Fine chips must be kept out of a ball screw nut, and grease kept in, by a ring that rubs on the turning screw at each end; that makes 6,000 rings a year, working in grease and coolant mist. The screw is 32 mm outside and 28.3 mm at the root, with four grooves 90° apart, for 4.762 mm balls on a 33.25 mm circle, and a lead of 32 mm. The ring sits in a round pocket 41.3 mm wide and 1.7 mm high, where four round keys of 2.6 mm, centred on a 41 mm circle, stand in line with the grooves; before the nut is fitted, a plain 28 mm tube takes the screw's place.

Felt holds grease, gives way to the screw and can be cut flat, so one stroke of a steel-rule die makes the whole ring.

It is 41 mm across and 2 mm thick, and the pocket squeezes it to 1.7 mm. A plain round hole would leave the four grooves open. Cut across, the screw is nearly a square with rounded corners, and each groove takes up about 55° of the round. Halfway through the felt, a round lobe of 10 mm radius would touch only the middle 15° of a groove and leave a gap of up to 1.1 mm on either side. The hole is therefore a 28 mm square with its corners cut off by a 31.7 mm circle. Its sides press 0.15 mm on the roots, as its corners do on the lands, and just touch the plain tube.

The sides only work in line with the grooves, so a 3 mm notch behind the middle of each takes a key with 0.2 mm to spare all round. A 0.6 mm slit lets the ring follow the thread. The sides are cut straight while the grooves twist 19° through the felt, so the pressure is uneven there: at each face the felt presses up to 1.3 mm on one flank of a groove and stands up to 1 mm off the other. Halfway through it touches the screw all round but for the slit, which lies over a land, and that closes the grooves.

CAD program (CadQuery, mm):

```python
"""Wiper."""

from math import acos, degrees
import cadquery as cq

lead = 32
starts = 4
ball_circle = 33.25
return_circle = 47
return_at = 45  # degrees from the x axis
body_len = 49  # the nut's body, between its two end caps
cap_t = 7.8
crown_h = 0.9
slit_w = 0.6
slit_at = 217  # degrees from the x axis
wiper_d = 41
wiper_bore_d = 31.7  # presses 0.15 on the screw's four lands
wiper_flats = 28  # four flat sides fill its grooves, press 0.15 on their roots, and centre the plain tube
wiper_t = 2
wiper_squeeze = 0.3
key_d = 3  # one behind the middle of each side keeps the wiper timed to the screw
end_z = body_len / 2
swing = degrees(acos(ball_circle / return_circle))
race_turns = 2 - 2 * swing / 360
pickup_at = return_at - swing
pickup_z = race_turns * lead / 2
pickup_h = pickup_z - end_z
seat_z = cap_t + crown_h
wiper_gap = wiper_t - wiper_squeeze
groove_at = pickup_at + 360 * (seat_z + wiper_gap / 2 - pickup_h) / lead  # where a groove of the screw passes through a wiper

square = (
    cq.Workplane("XY")
    .box(wiper_flats, wiper_flats, wiper_t, centered=(True, True, False))
    .rotate((0, 0, 0), (0, 0, 1), groove_at)
)
hole = cq.Workplane("XY").circle(wiper_bore_d / 2).extrude(wiper_t).intersect(square)
slit = (
    cq.Workplane("XY")
    .box(wiper_d, slit_w, wiper_t, centered=(False, True, False))
    .rotate((0, 0, 0), (0, 0, 1), slit_at)
)
keys = (
    cq.Workplane("XY")
    .polarArray(wiper_d / 2, groove_at, 360, starts)
    .circle(key_d / 2)
    .extrude(wiper_t)
)
wiper = (
    cq.Workplane("XY")
    .circle(wiper_d / 2)
    .extrude(wiper_t)
    .cut(hole)
    .cut(slit)
    .cut(keys)
)

result = wiper
```
